The middle section of an 80 mm square servo motor holds the stator, sheds its heat at up to 90 °C, keeps water out and joins two end plates 68.5 mm apart; we need 20,000 a year. From its front end and the shaft's axis, the stator core (75.08 mm across) lies from 10.3 to 56.3 mm and reacts 7.17 N m, spigots of 73.96 mm (front) and 74.96 mm (rear) enter 3.8 mm, four M4 screws pass on an 83 mm circle, 58° from the lead side towards the earth screw and every 90° from there, and four 10 mm screw heads slide past on the diagonals, 45 mm out. The lead side takes a 2 mm stator pin at 48.5 mm, 1.1 mm off centre, an 8 × 4.2 mm wire sleeve at 63.2 mm, two M3 cover screws at 54.5 mm, 15 mm either side, and an M3 earth screw at 62.5 mm, 16 mm off centre, away from the pin.

The stator fills almost the whole square, so there is no wall to spare for draft. I extrude the section in 6063-T6, saw it and bore it. The corner recesses have a 5.8 mm root radius, which leaves 0.8 mm round the passing screw heads and 1.7 mm of wall to the bore.

The bore is 75 mm from the rear, 0.08 mm under the stator, so the body is heated and shrunk on. At 10.3 mm it steps to 74 mm, and this shoulder stops the stack. An undercut 0.3 mm deep keeps the corner clear, and thins the wall at the recesses to 1.4 mm there. Stator seat and both spigot seats are cut in one chucking, so that they share an axis.

The M4 screws have 4.5 mm holes. The pin's hole is reamed to 1.98 mm for a press fit. The cover screws' holes are blind, so that no water follows the threads. The earth screw stands where the wall is 6 mm thick. Paint covers the outside, except at the earth screw's seat.

The part in FreeCAD (millimetres):

```python
"""Body."""

import math

import FreeCAD as App
import Part
from FreeCAD import Vector

FLANGE = 80
FRONT_L = 19.5
BODY_L = 68.5
BODY_Z = FRONT_L
RECESS, RECESS_R, SHOULDER_R = 14, 5.8, 1.5  # the corner recesses that clear the bolts' heads
TIE_R = 41.5
TIE_ANGLE = 58
TIE_HOLE = 4.5
BORE, FRONT_BORE = 75, 74  # the step between them is the stator's shoulder
UNDERCUT = (0.3, 0.8, 2)  # at that shoulder: deep, flat and long
PIN_HOLE = 1.98
LEAD_IN = 0.4
BODY_EDGE = 0.3  # breaks the body's front edge, which stands proud of the drafted front plate
STACK_Z = 29.8
NOTCH_W = 2.2
STATOR_PIN_Z = 68
COVER_Z, COVER_ENDS = 76.5, (-12, 10)  # its datum, and its ends from there
COVER_SCREW_X = -2.5
COVER_SCREW_Y = 15
COVER_THREAD, COVER_DRILL = 3.75, 4.5  # blind, so that no water follows the screws
BOX_FROM = 1
WIRE_Z = 82.7
WIRE_SLOT = (8, 4.2)
EARTH_Y = 16
EARTH_THROUGH = 7
TAP_DRILL = {2: 1.6, 3: 2.5, 4: 3.3, 5: 4.2, 6: 5}


def polar(r, angle):
    return r * math.cos(math.radians(angle)), r * math.sin(math.radians(angle))


def ring_of(r, count, start=0):
    return [polar(r, start + k * 360 / count) for k in range(count)]


def lean(height, angle):
    return height * math.tan(math.radians(angle))


TIES = ring_of(TIE_R, 4, TIE_ANGLE)
COVER_SCREWS = [(COVER_SCREW_X, side * COVER_SCREW_Y) for side in (-1, 1)]
WING_X = (BOX_FROM + COVER_ENDS[1]) / 2


def turned(points):
    """A solid of revolution about z through (r, z) points."""
    profile = Part.makePolygon([Vector(r, 0, z) for r, z in points + points[:1]])
    return Part.Face(profile).revolve(Vector(0, 0, 0), Vector(0, 0, 1), 360)


def blind(d, deep, drill_d, drill):
    """A drilled hole that runs from z = 0 down, and is opened to d so deep."""
    r = drill_d / 2
    return turned([(0, 0), (d / 2, 0), (d / 2, -deep), (r, -deep), (r, -drill), (0, -drill - lean(r, 20))])


def tapped(d, thread, drill):
    return blind(d, thread, TAP_DRILL[d], drill)


def frame(length):
    """The square with its four corner recesses, which the body and both end plates share."""
    half = FLANGE / 2

    def uprights(shape, outer):
        return [
            e for e in shape.Edges
            if e.BoundBox.ZLength > length - 0.01
            and (max(abs(e.CenterOfMass.x), abs(e.CenterOfMass.y)) > half - 0.01) == outer
        ]

    solid = Part.makeBox(FLANGE, FLANGE, length, Vector(-half, -half, 0))
    for x in (-half, half):
        for y in (-half, half):
            solid = solid.cut(Part.makeBox(2 * RECESS, 2 * RECESS, length, Vector(x - RECESS, y - RECESS, 0)))
    solid = solid.makeFillet(RECESS_R, uprights(solid, False))
    return solid.makeFillet(SHOULDER_R, uprights(solid, True))


def body_bore():
    """The bore as (radius, z), from the rear: the stator's seat, an undercut, the shoulder and the front spigot's seat"""
    r, front, shoulder = BORE / 2, FRONT_BORE / 2, STACK_Z - BODY_Z
    deep, flat, long = UNDERCUT
    return [(r + LEAD_IN, BODY_L), (r, BODY_L - 2 * LEAD_IN), (r, shoulder + long), (r + deep, shoulder + flat), (r + deep, shoulder), (front, shoulder), (front, 2 * LEAD_IN), (front + LEAD_IN, 0)]


def side_slot(y, z, width, height, depth):
    """A slot with round ends along y, cut inwards from the body's +x side."""
    x, r = FLANGE / 2, height / 2
    c = width / 2 - r
    a, b = Vector(x, y - c, z - r), Vector(x, y + c, z - r)
    d, e = Vector(x, y + c, z + r), Vector(x, y - c, z + r)
    outline = Part.Wire([
        Part.LineSegment(a, b).toShape(),
        Part.Arc(b, Vector(x, y + c + r, z), d).toShape(),
        Part.LineSegment(d, e).toShape(),
        Part.Arc(e, Vector(x, y - c - r, z), a).toShape(),
    ])
    return Part.Face(outline).extrude(Vector(-depth, 0, 0))


def make_body():
    side = FLANGE / 2
    inwards = Vector(-1, 0, 0)
    body = frame(BODY_L)
    body = body.makeChamfer(BODY_EDGE, [e for e in body.Edges if e.BoundBox.ZMax < 0.01])
    for x, y in TIES:
        body = body.cut(Part.makeCylinder(TIE_HOLE / 2, BODY_L, Vector(x, y, 0)))
    body = body.cut(turned([(0, BODY_L), *body_bore(), (0, 0)]))
    # Under the lead cover: the way of the phase cores, the stator's pin and the earth screw, whose seat is kept free of paint
    body = body.cut(side_slot(0, WIRE_Z - BODY_Z, *WIRE_SLOT, EARTH_THROUGH))
    body = body.cut(Part.makeCylinder(PIN_HOLE / 2, EARTH_THROUGH, Vector(side, -NOTCH_W / 2, STATOR_PIN_Z - BODY_Z), inwards))
    body = body.cut(Part.makeCylinder(3 / 2, EARTH_THROUGH, Vector(side, EARTH_Y, COVER_Z + WING_X - BODY_Z), inwards))
    for x, y in COVER_SCREWS:
        screw = tapped(3, COVER_THREAD, COVER_DRILL)
        screw.Placement = App.Placement(Vector(side, y, COVER_Z + x - BODY_Z), App.Rotation(Vector(0, 1, 0), 90))
        body = body.cut(screw)
    return body


result = make_body()
Part.show(result)
```
